This is the tilting piece of a robot's wrist, 300 a year. Origin: the wrist centre, with y along the tilt axis and x toward the tool.

- It tilts ±125° round a housing that is 136 mm across and ends at y = 94. On the other side the housing widens to 210 mm and ends at y = −64.
- Tilt reducer: 182 mm pilot, flange seat at y = −96, twelve M10 on a 202 mm circle. Its cover, 244 mm across, stands on the same face and seals there on an O-ring 230 × 2.5 mm.
- Tool reducer: 156 mm pilot on the x axis, seat at x = 160, twelve M8 on a 173 mm circle.
- Two bearing holders, 62 mm in diameter, seat at y = 114, at x = 0 and 108. Each has four M5 on a 76 mm circle, and carries a gear 112 mm across that ends at y = 144.
- From the second holder, a shaft runs to a bevel pair at x = 108, y = 0, whose gears are 59 mm across.
- Gear spaces hold grease. Peak tilt torque is 3 kN m. Weight counts.

Two cheeks, a bridge and closed gear spaces in one light piece call for a cored sand casting, in A356.

The right cheek is a ring 244 mm across and 30 mm thick round the 182 mm pilot. At peak, each of its twelve screws passes 3,000 / (12 × 0.101) = 2.5 kN. The left cheek, from y = 98 to 152, clears the housing by 4 mm. It is hollow, with a 14 mm wall, and open outward, so that holders and gears go in from outside and a flat cover closes it. The second gear has 4 mm round its teeth.

The bevel pair sits in a domed chamber 63 mm across, with a 5.5 mm wall. Its outside comes to 71 mm from the tilt axis, 3 mm clear of the housing.

The cheeks' outer faces have 5 mm of stock, which holds their draft until they are milled. Grease ports serve both gear spaces, and two 6 mm holes take a level for setting the zero.

The model, in CadQuery:

```python
"""Wrist fork."""

import math

import cadquery as cq

STOCK = 3  # left on the machined faces of castings
LEAD_IN = 0.5
CORD, GROOVE_DEPTH, GROOVE_WIDTH = 2.5, 2, 3.4  # O-rings
RAMP, RAMP_ANGLE = 2, 30  # the lead-in for an O-ring; ISO 3601 has 20 degrees
PITCH = {5: 0.8, 8: 1.25, 10: 1.5}


def facing(way, x=0, y=0, z=0):
    """The plane through a point that looks along one of the piece's axes."""
    normal = tuple((way[1] == axis) * int(way[0] + "1") for axis in "XYZ")
    return cq.Plane((x, y, z), (0, 1, 0) if way[1] == "X" else (1, 0, 0), normal)


def polar(radius, angle):
    return radius * math.cos(math.radians(angle)), radius * math.sin(math.radians(angle))


def circle(diameter, count):
    return [polar(diameter / 2, 180 / count + 360 * k / count) for k in range(count)]


CENTRE = [(0, 0)]


def outline(points):
    """A sketch through corners (x, y) or rounded corners (x, y, radius)."""
    sketch = cq.Sketch().polygon([p[:2] for p in points + points[:1]])
    for x, y, radius in (p for p in points if len(p) > 2):
        sketch = sketch.reset().vertices(cq.selectors.NearestToPointSelector((x, y, 0))).fillet(radius)
    return sketch.reset()


def oblong(x0, x1, y0, y1, radius=0):
    return [(x, y, radius)[: 3 if radius else 2] for x, y in ((x0, y0), (x1, y0), (x1, y1), (x0, y1))]


def slab(points, z0, z1, on="XY"):
    """Extrudes an outline between two heights over a plane."""
    return cq.Workplane(on).workplane(offset=z0).placeSketch(outline(points)).extrude(z1 - z0)


def hull(rounds, z0, z1):
    """Extrudes the hull of circles (x, z, radius), taken anticlockwise in the side view."""
    spans = list(zip(rounds, rounds[1:] + rounds[:1]))
    ways = [
        math.degrees(math.atan2(b[1] - a[1], b[0] - a[0]) - math.acos((a[2] - b[2]) / math.dist(a[:2], b[:2])))
        for a, b in spans
    ]

    def rim(c, angle):
        x, y = polar(c[2], angle)
        return c[0] + x, c[1] + y

    wire = cq.Workplane("XZ").workplane(offset=z0).moveTo(*rim(rounds[0], ways[0]))
    for (a, b), way, then in zip(spans, ways, ways[1:] + ways[:1]):
        wire = wire.lineTo(*rim(b, way)).threePointArc(rim(b, way + (then - way) % 360 / 2), rim(b, then))
    return wire.close().extrude(z1 - z0)


def revolved(profile, on):
    """Revolves a profile (radius, height) about a plane's normal."""
    section = cq.Plane(on.origin, on.xDir, -on.yDir)
    return cq.Workplane(section).placeSketch(outline(profile)).revolve(360, (0, 0, 0), (0, 1, 0))


def cutter(profile, on, spots=CENTRE):
    """Round tools of one profile at spots on a plane."""
    tool = revolved(profile, facing("+Z")).val()
    return cq.Compound.makeCompound([tool.moved(cq.Location(on) * cq.Location((x, y, 0))) for x, y in spots])


def hole(on, spots, d, depth, drill, drill_depth):
    floor = dict.fromkeys([(d / 2, -depth), (drill / 2, -depth), (drill / 2, -drill_depth)])
    return cutter([(0, 0.5), (d / 2, 0.5), *floor, (0, -drill_depth - 0.3 * drill)], on, spots)


def tapped(on, spots, d, depth, fine=None):
    pitch = fine or PITCH[d]
    return hole(on, spots, d, depth, round(d - pitch + 0.01, 1), depth + 3 * pitch)


def seat(on, d, above=STOCK, spots=CENTRE):
    """A round milled face."""
    return cutter([(0, above + 0.5), (d / 2, above + 0.5), (d / 2, 0), (0, 0)], on, spots)


def bore(on, d, depth, sealed=False):
    """A bore with its lead-in; an O-ring enters a sealed bore."""
    r = d / 2
    width, length = (RAMP * math.tan(math.radians(RAMP_ANGLE)), RAMP) if sealed else (LEAD_IN, LEAD_IN)
    return cutter([(0, 0.5), (r + width, 0.5), (r + width, 0), (r, -length), (r, -depth), (0, -depth)], on)


def groove(on, d):
    """The groove in a face for an O-ring whose bore is d."""
    middle = (d + CORD) / 2
    return cutter(oblong(middle - GROOVE_WIDTH / 2, middle + GROOVE_WIDTH / 2, -GROOVE_DEPTH, 0.5), on)


def grease_holes(on, depth):
    return tapped(on, CENTRE, 10, depth, fine=1)  # for a taper plug DIN 906 M10x1


def level_holes(on, spots):
    return hole(on, spots, 6, 10, 5.8, 10)  # the mastering level stands on two pins in these, and finds the axis's zero


WRIST_PILOT, FLANGE_PILOT = 182, 156  # of the reducers
WRIST_R = 122
CROSS_OUT = 108  # the tool reducer's cross shaft, from the tilt axis
QUILL_FACE = 114
QUILL_D = 62
RING_FACE, BRIDGE_FACE, CHEEK_IN, CHEEK_OUT = -96, 160, 98, 152
GEAR_CHEEK, CHEEK_ROOM = [(0, 0, 105), (CROSS_OUT, 0, 74)], [(0, 0, 91), (CROSS_OUT, 0, 60)]
MITRE_ROOM, MITRE_WALL, MITRE_BOSS = 31.5, 5.5, 44  # round the second cross shaft
FORK_STOCK = 5  # the stock on the outer faces holds their draft

RING, BRIDGE = facing("-Y", y=RING_FACE), facing("+X", BRIDGE_FACE)
QUILLS = [facing("+Y", x, QUILL_FACE) for x in (0, CROSS_OUT)]
CHEEK_SPOTS = [polar(98, a) for a in (75, 127, 180, -127, -75)]
CHEEK_SPOTS += [(CROSS_OUT + x, y) for x, y in (polar(67, a) for a in (70, 0, -70))]
CHEEK_PORTS = [polar(GEAR_CHEEK[0][2], angle) for angle in (100, -100)]

FORK_GREASE = [  # inlets and outlets of the cheek gears' chamber, and of the tool reducer with its bevel pair
    *(grease_holes(cq.Plane((x, 134, z), (0, 1, 0), (x, 0, z)), 17) for x, z in CHEEK_PORTS),
    grease_holes(facing("+Z", CROSS_OUT + 2, z=MITRE_BOSS), 19),
    grease_holes(facing("-Z", CROSS_OUT + 2, z=-MITRE_BOSS), 19),
]
FORK_CUTS = [
    seat(facing("-Y", 22, RING_FACE), 294, above=FORK_STOCK),
    bore(RING, WRIST_PILOT, 31, sealed=True),
    seat(BRIDGE, 195),
    bore(BRIDGE, FLANGE_PILOT, 21, sealed=True),
    seat(facing("+Y", 38, CHEEK_OUT), 294, above=FORK_STOCK),
    seat(QUILLS[0], 96, spots=[(0, 0), (CROSS_OUT, 0)]),
    *(bore(quill, QUILL_D, 20) for quill in QUILLS),
    groove(RING, 230),
    tapped(RING, circle(202, 12), 10, 21),
    tapped(BRIDGE, circle(173, 12), 8, 15),
    *(tapped(quill, circle(76, 4), 5, 9.5) for quill in QUILLS),
    tapped(facing("+Y", y=CHEEK_OUT), CHEEK_SPOTS, 5, 12),
]
FORK_LEVEL = level_holes(facing("-Y", 140, RING_FACE), [(0, -38), (0, 38)])


def cast_wrist_fork():
    dome, neck = MITRE_ROOM + MITRE_WALL, QUILL_D / 2 - STOCK
    along, cross = facing("+X"), facing("+Y", CROSS_OUT)
    draft = [
        (face + way * stock, way * z)
        for face, way in ((CHEEK_OUT, 1), (RING_FACE, -1))
        for stock, z in ((2, -130), (FORK_STOCK, 0), (2, 130))
    ]
    return (
        hull([(0, 0, WRIST_R), (134, -42, 25), (134, 42, 25)], 66, -RING_FACE + 6)
        .union(hull(GEAR_CHEEK, -CHEEK_OUT - 6, -CHEEK_IN))
        .intersect(slab(draft, -130, 190, "YZ"))
        .union(revolved([(0, 128), (82, 128, 6), (96, 139, 6), (96, BRIDGE_FACE + STOCK), (0, BRIDGE_FACE + STOCK)], along))
        .union(slab([(100, -28), (130, -58, 6), (158, -58), (158, 58), (130, 58, 6), (100, 28)], -CHEEK_IN - 2, -55, "XZ"))
        .union(revolved([(0, -dome), (dome, -dome, dome - 4), (dome, CHEEK_IN + 2), (0, CHEEK_IN + 2)], cross))
        .union(revolved([(0, CROSS_OUT), (dome - 1, CROSS_OUT), (dome + 3, 130), (0, 130)], along))
        .union(slab(oblong(98, 134, -12, 12, 8), -MITRE_BOSS, MITRE_BOSS))
        .cut(hull(CHEEK_ROOM, -160, -QUILL_FACE - STOCK))
        .cut(revolved([(0, -MITRE_ROOM), (MITRE_ROOM, -MITRE_ROOM, MITRE_ROOM - 4), (MITRE_ROOM, 95), (neck, 95), (neck, 120), (0, 120)], cross))
        .cut(slab(oblong(0, 73, -15, 15), 130, 139, "YZ"))
        .cut(revolved([(0, CROSS_OUT), (MITRE_ROOM - 1, CROSS_OUT), (MITRE_ROOM + 1, 138), (75, 138), (75, 170), (0, 170)], along))
        .cut(cq.Workplane("XZ").workplane(offset=60).circle(WRIST_PILOT / 2 - STOCK).extrude(50))
        .cut(cq.Workplane("XZ").workplane(offset=-120).circle(neck).extrude(30))
    )


result = cast_wrist_fork()
for tool in [*FORK_CUTS, *FORK_GREASE, FORK_LEVEL]:
    result = result.cut(tool)
```
